We need five of these a year: the plate that lies on a walker's flat base under the front post, and also carries two scanners and the controller box.

The datum is the post's centre, x sideways and y toward the user. The base below reaches from y = -52 to 53 there. M5 screws pass through to the gussets underneath at x = ±42, y = ±33, and 5 mm dowels stand up at x = ±42, y = 0.

The post's fork has a tenon 28 mm long in y, 12 wide and 2.5 deep, and M5 screws at x = ±20. Each scanner is 50 mm square, centred at x = ±80, y = 8. M3 screws reach the scanners from below at (60, -12), (100, 28), (-100, -12) and (-60, 28). The box, 164 by 64 mm, is centred at y = 78 and takes M4 screws at x = ±50, y = 65.

The post presses with 650 N and can bend its foot with 61 N m. Dry indoor use.

One plate for post, scanners and box saves separate brackets and fixes the scanners' places relative to the post. It is laser-cut from 7.94 mm 6061-T6, then milled for the mortise, the dowel seats and a 1 mm chamfer round the top.

The front part is 216 mm wide, enough to stand both scanners on it. A tongue 124 mm wide runs back to y = 78, the middle of the box, and holds the box's two threads. Two round windows and one rectangular one take out mass where nothing bolts down.

The mortise is 3 mm deep, so the 2.5 mm tenon cannot bottom and the fork's flange sits flat. The tenon takes side load and sets the fork's direction; the M5 threads hold it down, and the full plate thickness is there for them.

One dowel gets a round seat and the other a slot along x, which forgives spacing errors. The scanner holes are plain 3.4 mm clearance, since the threads are in the scanners.

CAD program (CadQuery, mm):

```python
"""Sensor plate."""

import cadquery as cq

CLEAR = {2.5: 2.9, 3: 3.4, 4: 4.5, 5: 5.5, 6: 6.6}
PLATE_T = 7.94
FOOT_R = 368
FOOT_CORNER = 6
FOOT_EDGE = 1
FOOT_SCREW_SPAN = 66
SENSOR_W, SENSOR_FRONT, SENSOR_BACK = 216, -40, 46  # from the post's foot
TONGUE_W, TONGUE_BACK = 124, 78  # carries the controller box
SENSOR_WINDOW, TONGUE_WINDOW = 30, (76, 24, 52)  # lightening
GUSSET_X = 42
DOWEL_D = 5
DOWEL_PLAY, DOWEL_SLOT = 0.1, 7  # one dowel of a pair stands in a hole, the other in a slot that points at it
FORK_BOLT_X = 20
TENON_L = 28
TENON_W = 12
MORTISE_DEPTH = 3
SCANNER_BOLTS = 40
SCANNER_X, SCANNER_Y = 80, 8  # from the post's foot
BOX_Y = -290
BOX_SCREWS = [(-50, -13), (50, -13)]

FOOT_SCREWS = [(x, y) for x in (-GUSSET_X, GUSSET_X) for y in (-FOOT_SCREW_SPAN / 2, FOOT_SCREW_SPAN / 2)]
FORK_SCREWS = [(-FORK_BOLT_X, 0), (FORK_BOLT_X, 0)]
SCANNER_SCREWS = [(x + k * SCANNER_BOLTS / 2, SCANNER_Y + k * SCANNER_BOLTS / 2) for x in (-SCANNER_X, SCANNER_X) for k in (-1, 1)]
TONGUE_SCREWS = [(x, y + BOX_Y + FOOT_R) for x, y in BOX_SCREWS]


def sensor_blank():
    blank = cq.Workplane("XY")
    for width, back in ((SENSOR_W, SENSOR_BACK), (TONGUE_W, TONGUE_BACK)):
        blank = blank.moveTo(0, (SENSOR_FRONT + back) / 2).rect(width, back - SENSOR_FRONT).extrude(PLATE_T)
    return blank.edges("|Z").fillet(FOOT_CORNER).faces(">Z").edges().chamfer(FOOT_EDGE)


def sensor_windows(plate):
    tongue_window = (
        cq.Workplane("XY")
        .center(0, TONGUE_WINDOW[2] + 6)
        .rect(*TONGUE_WINDOW[:2])
        .extrude(PLATE_T)
        .edges("|Z")
        .fillet(FOOT_CORNER)
    )
    return (
        plate.faces(">Z")
        .workplane(origin=(0, 0, PLATE_T))
        .pushPoints([(-SCANNER_X, SCANNER_Y), (SCANNER_X, SCANNER_Y)])
        .hole(SENSOR_WINDOW)
        .cut(tongue_window)
    )


def post_plate(plate, *holes):
    """The plate under a post: a mortise for the fork, and seats for the gussets' dowels."""
    plate = (
        plate.faces(">Z")
        .workplane(origin=(0, 0, PLATE_T))
        .pushPoints([(0, 0)])
        .slot2D(TENON_L, TENON_W, 90)
        .cutBlind(-MORTISE_DEPTH)
        .pushPoints([(-GUSSET_X, 0)])
        .hole(DOWEL_D + DOWEL_PLAY)
        .pushPoints([(GUSSET_X, 0)])
        .slot2D(DOWEL_SLOT, DOWEL_D + DOWEL_PLAY)
        .cutThruAll()
    )
    for places, d in ((FOOT_SCREWS, CLEAR[5]), (FORK_SCREWS, 5), *holes):
        plate = plate.pushPoints(places).hole(d)
    return plate


result = post_plate(sensor_windows(sensor_blank()), (TONGUE_SCREWS, 4), (SCANNER_SCREWS, CLEAR[3]))
```
